- Job: the upper housing of a flask heater. It carries the heater from its top and holds down the brim of a soft heating bowl.
- Datum: vertical axis and bench, mm.
- Below: a round base wall, Ø257, rim at z 77.5, with M3 threads at z 72.5, at 60°, 180° and 300° from the front.
- Inside: a pan with a Ø210 flange, top face at z 191, hung from four points at radius 98.5 with 6 mm spacers above it. Load 40 N.
- Bowl's brim: soft, 2 thick, free top face at z 190.9, reaching out to radius 86. It must be nipped by about 1 all round.
- A Ø131 glass flask is lowered through the top; metal stays 5 or more away.
- Height limit z 220. Spills must run off outside the base. Wiped with ethanol.
- 4,000 a year.

Spacers and flange put the underside of the top at z 197, so with 1 mm sheet the shell ends at z 198. I deep draw it from DC01 steel and powder coat it. A bare shell would have nothing to hang the pan from and no earth point, and the heater runs on 230 V. So before it is painted it gets five M4 x 12 weld studs inside: four under the top at radius 98.5, at 45°, 135°, 225° and 315° from the front, for the pan, and one on the cone, at 222° and z 102, for the earth wire. All five are masked from the paint.

The side is a cone, 9.9° from upright, which frees it from the punch. At the flange's height its inside is about 2 mm clear of the Ø210 pan.

The top is first drawn with a closed well, whose floor is then pierced out. What remains is a lip that goes down 8 mm and turns inward, so it presses the brim with a rounded face. Its underside at z 190 sinks 0.9 mm into the knit. The free opening is Ø146 at the lip's edge, 7.5 mm from a centred flask.

At the bottom a 2.5 mm step widens the cone to a Ø260 skirt. The step bears on the base's rim, and the skirt laps 8.5 mm over the wall, so drips fall outside. The screw holes are Ø4.2 for M3, because drawn parts scatter and the step, not the screws, must carry the load. So the step's lower corner is at z 77.5: at the wall's Ø257 its underside is then at z 77.58, and the paint on both parts fills the 0.08 mm above the rim. With the step 0.5 mm higher, the shell would sink by 0.6 mm and use up all the play of the screws, (4.2 - 3) / 2 = 0.6 mm.

The part in build123d (millimetres):

```python
"""Shell."""

from build123d import *

SHEET = 1.0
HEIGHT, TOP_R, TOP_ROUND = 198, 107, 4
OPENING_R, LIP_DEPTH, LIP_ROUND, LIP_TURN = 75, 8, 3, 2
SKIRT_R, SKIRT_Z, STEP_Z, STEP_WIDE, STEP_HIGH, STEP_ROUND = 130, 69, 77.5, 2.5, 2.5, 3  # the step bears on the base's rim
THIRDS = (-60, 60, 180)  # angles of the screws, from the front
SCREW_Z = 72.5
WIDE_CLEAR = 4.2
STUD_D, STUD_L, STUD_FOOT = 4, 12, (5.5, 0.8)  # M4 weld studs, masked from the paint
HANGERS, HANGER_R = (45, 135, 225, 315), 98.5  # studs that carry the pan
EARTH_ANGLE, EARTH_Z = 222, 102  # stud for the earth wire, on the cone
CONE_R = SKIRT_R - STEP_WIDE
CONE_SLOPE = (CONE_R - TOP_R) / (HEIGHT - STEP_Z - STEP_HIGH)
UP = (Align.CENTER, Align.CENTER, Align.MIN)
CUT = Mode.SUBTRACT


def on_wall(angle, r, z):
    """A place on the round wall: its z points outward, its y up."""
    return Rot(0, 0, angle) * Pos(0, -r, z) * Rot(90, 0, 0)


def round_corners(sketch, *corners):
    """Rounds the sketch's corner nearest to each (x, y, radius)."""
    for x, y, radius in corners:
        fillet(sketch.vertices().sort_by_distance((x, y, 0))[0], radius)


SHELL_HOLES = [(on_wall(a, SKIRT_R, SCREW_Z), WIDE_CLEAR) for a in THIRDS]

# The studs' places on the sheet's inner face, their z pointing inward
EARTH_R = CONE_R - (EARTH_Z - STEP_Z - STEP_HIGH) * CONE_SLOPE
SQUARE_TO_CONE = Plane((0, 0, 0), x_dir=(1, 0, 0), z_dir=(0, -CONE_SLOPE, -1)).location
STUDS_AT = [*(Rot(0, 0, a) * Pos(0, -HANGER_R, HEIGHT - SHEET) * Rot(180, 0, 0) for a in HANGERS),
            on_wall(EARTH_ANGLE, EARTH_R, EARTH_Z) * SQUARE_TO_CONE * Pos(0, 0, SHEET)]


def shell_form(inset=0.0):
    """All that lies within the shell's outer face, or this far inside it."""
    lip_z, low = HEIGHT - LIP_DEPTH + SHEET, SKIRT_Z - 20
    corners = [(SKIRT_R, STEP_Z, STEP_ROUND), (CONE_R, STEP_Z + STEP_HIGH, STEP_ROUND), (TOP_R, HEIGHT, TOP_ROUND),
               (OPENING_R + 0.5, HEIGHT, LIP_ROUND), (OPENING_R, lip_z, LIP_TURN)]
    with BuildPart() as form:
        with BuildSketch(Plane.XZ) as section:
            Polygon((-10, low), (SKIRT_R, low), *(c[:2] for c in corners), (-10, lip_z), align=None)
            round_corners(section, *corners)
            if inset:
                offset(amount=-inset)
            split(bisect_by=Plane.YZ)
        revolve(axis=Axis.Z)
    return form.part


with BuildPart() as shell:
    add(shell_form())
    add(shell_form(SHEET), mode=CUT)
    split(bisect_by=Plane.XY.offset(SKIRT_Z))
    Cylinder(OPENING_R - LIP_TURN, 2 * HEIGHT, mode=CUT)
    for place, d in SHELL_HOLES:
        with Locations(place):
            Cylinder(d / 2, 4, mode=CUT)
    for place in STUDS_AT:
        with Locations(place * Pos(0, 0, -SHEET / 2)):  # rooted in the sheet, as welded
            for d, length in ((STUD_D, STUD_L), STUD_FOOT):
                Cylinder(d / 2, length + SHEET / 2, align=UP)

result = shell.part
```
